An operator's desk stands on a plinth 100 mm high. The plinth's front and back are the same part, turned round; that is the part to design.

Datum: the plinth's outer face and its middle.
- Two flat side plates, 320 mm deep and 100 mm high, close the ends. Their inner faces are 494 mm apart, and they are welded on.
- The desk's sheet floor lies on top. M6 screws come down through it from inside, 200 mm either side of the middle and 20 mm behind the outer face. Nobody can hold a nut below.
- Each part is fixed to the hall floor with two M10 anchors, drilled through it in place before the desk goes on.

The desk weighs 80 kg. Someone may lean on it with 300 N at 1 m height. The floor gets wet at times. Needed: 60 a year.

Front, top ledge and foot can be one folded channel. I cut it from 3 mm S235 and bend it twice: 494 mm long, 100 mm high, with both flanges turned inward so that the face stays plain. It is painted after welding.

The upper flange is 35 mm deep, enough for two clinch nuts set 20 mm behind the face. They are pressed in from below, so the desk's screws need no second hand.

The lower flange is 65 mm deep, with 11 mm anchor holes 48 mm from the face and 150 mm either side of the middle. That puts them 13 mm beyond the upper flange's edge, so the drill and the anchor go straight down past it.

Leaning gives 300 N m. The desk's own weight takes 126 N m of it, and the rear anchors, 272 mm from the front edge, share the rest: about 320 N each. At 45 mm from the web, a strip some 100 mm wide sees about 96 MPa.

The model, in OpenSCAD:

```openscad
// Plinth front.

$fn = 96;

eps = 0.01;
CLEAR_10 = 11;  // clearance hole, ISO 273
PLINTH_H = 100;
PLINTH = [500, 320];
PLINTH_T = 3;
PLINTH_FLANGE = [35, 65];
PLINTH_Y = -168;
PLINTH_ANCHORS = [for (x = [-150, 150]) [x, 48, 0]];  // M10 floor anchors, clear of the upper flange
PLINTH_SCREWS = [for (x = [-200, 200], y = [-140, 140]) [x, PLINTH_Y + y, PLINTH_H]];
CLINCH_6 = 8.7;

// Holes from each point, against way: 1 is up, -1 is down.
module holes(points, way, d, depth) {
    for (p = points)
        translate(p - [0, 0, way * depth / 2])
            cylinder(d = d, h = depth + 2 * eps, center = true);
}

// Rounded outline of the bends, running past the flange ends.
module bends(t, inset = 0) {
    length = max(PLINTH_FLANGE) + 10 * t;
    translate([inset, inset])
        offset(r = 2 * t - inset)
            offset(delta = -(2 * t - inset))
                square([length, PLINTH_H - 2 * inset]);
}

// Section of the folded sheet, the inner radius is t.
module folded(t) {
    intersection() {
        difference() {
            bends(t);
            bends(t, t);
        }
        union() {
            square([PLINTH_FLANGE[0], PLINTH_H]);
            square([PLINTH_FLANGE[1], PLINTH_H / 2]);
        }
    }
}

// Along x, flanges toward +y.
module plinth_channel(length) {
    rotate([90, 0, 90])
        linear_extrude(height = length, center = true)
            folded(PLINTH_T);
}

difference() {
    plinth_channel(PLINTH[0] - 2 * PLINTH_T);
    holes([for (p = PLINTH_SCREWS) if (p[1] < PLINTH_Y) [p[0], p[1] - PLINTH_Y + PLINTH[1] / 2, p[2]]],
          1, CLINCH_6, PLINTH_T);
    holes(PLINTH_ANCHORS, -1, CLEAR_10, PLINTH_T);
}
```
